Please design the pressure tube of the cylinder that raises and lowers the vehicle's front blade. Bore 80 mm, stroke 97 mm, up to 250 bar on either side.

Take the tube's lower end as datum. A welded cap closes it, with a spigot 8 mm deep and a stop that holds the piston 30 mm from the datum. The piston is 65 mm long. At the other end a gland's nose enters 20 mm. Cap and gland collar will be made to suit your outside diameter. Oil enters each side through a 12 mm hole, both on one line, and we weld a port boss of 28 mm diameter on the tube round each hole. The piston seal stands 0.4 mm proud of the bore and goes in through the gland's end, past the hole there. We need 30 a year.

The length adds up from the brief: 30 + 65 + 97 + 20 = 212 mm. I start from honed S355 tube, 90 × 80, because the bore then comes finished and only the ends, holes and reliefs are machined.

The danger is the seal's first trip in. At the mouth a chamfer opens the bore to 82.4 mm, followed by a 4 mm ramp that squeezes the seal gently. The rod-side hole, 180 mm up, lies in a relief 0.45 mm deep with a ramp at each end. The seal is only 0.4 mm proud, so it passes the hole's edge without touching it. The other hole is at 20 mm, between the cap's spigot and the piston's stop.

The relief leaves 4.55 mm of wall. At 250 bar that gives a hoop stress of about 235 MPa at the bore, against a yield of 355. The hole's edge sees more, and the port boss welded round it has to stiffen it.

The part in FreeCAD (millimetres):

```python
"""Blade barrel. Honed tube, H8. The seals enter by a chamfer and a ground ramp, and pass the rod side's port in a relief without touching its edge."""

import FreeCAD as App
import Part
from FreeCAD import Vector

BLADE_RANGE = (-20, 20)
BLADE_RAM_BASE = Vector(-60, 135, 0)
BLADE_RAM_TIP = Vector(-520, 70, 0)

CAP_STOP = 30
PISTON_L = 65
GLAND_NOSE = 20
PORT_D = 12
PORT_INSET = 32
SEAL_LEAD, SEAL_RELIEF = (1.2, 4), 0.45  # a lead-in's depth and its ramp's length; the piston seal stands 0.4 proud, and is free in the relief
BARREL = {90: 110, 80: 90, 50: 60}


def span(angle):
    """From pin to pin, at a value of the joint that it works."""
    tip = App.Rotation(Vector(0, 0, 1), angle).multVec(BLADE_RAM_TIP)
    return tip.distanceToPoint(BLADE_RAM_BASE)


def turned(*profile):
    """A piece of revolution about z, from its half section as (diameter, z)."""
    points = [Vector(d / 2, 0, z) for d, z in profile]
    face = Part.Face(Part.makePolygon(points + points[:1]))
    return face.revolve(Vector(0, 0, 0), Vector(0, 0, 1), 360)


bore = 80
outside = BARREL[bore]
closed = round(span(BLADE_RANGE[0]))
stroke = round(span(BLADE_RANGE[1])) - closed
length = CAP_STOP + PISTON_L + stroke + GLAND_NOSE
ports = (CAP_STOP - 10, length - PORT_INSET)

relief_d = bore + 2 * SEAL_RELIEF
relief_half = PORT_D / 2 + 1
port_relief = [
    (bore, ports[1] - relief_half - SEAL_LEAD[1]),
    (relief_d, ports[1] - relief_half),
    (relief_d, ports[1] + relief_half),
    (bore, ports[1] + relief_half + SEAL_LEAD[1]),
]

start = length - SEAL_LEAD[0] + SEAL_RELIEF
mouth_ramp = [(bore, start - SEAL_LEAD[1]), (relief_d, start)]

barrel = turned(
    (bore + 2 * SEAL_LEAD[0], length),
    (outside, length),
    (outside, 0),
    (bore, 0),
    *port_relief,
    *mouth_ramp,
)
for z in ports:
    barrel = barrel.cut(Part.makeCylinder(PORT_D / 2, bore, Vector(0, 0, z), Vector(1, 0, 0)))

result = barrel
Part.show(result)
```
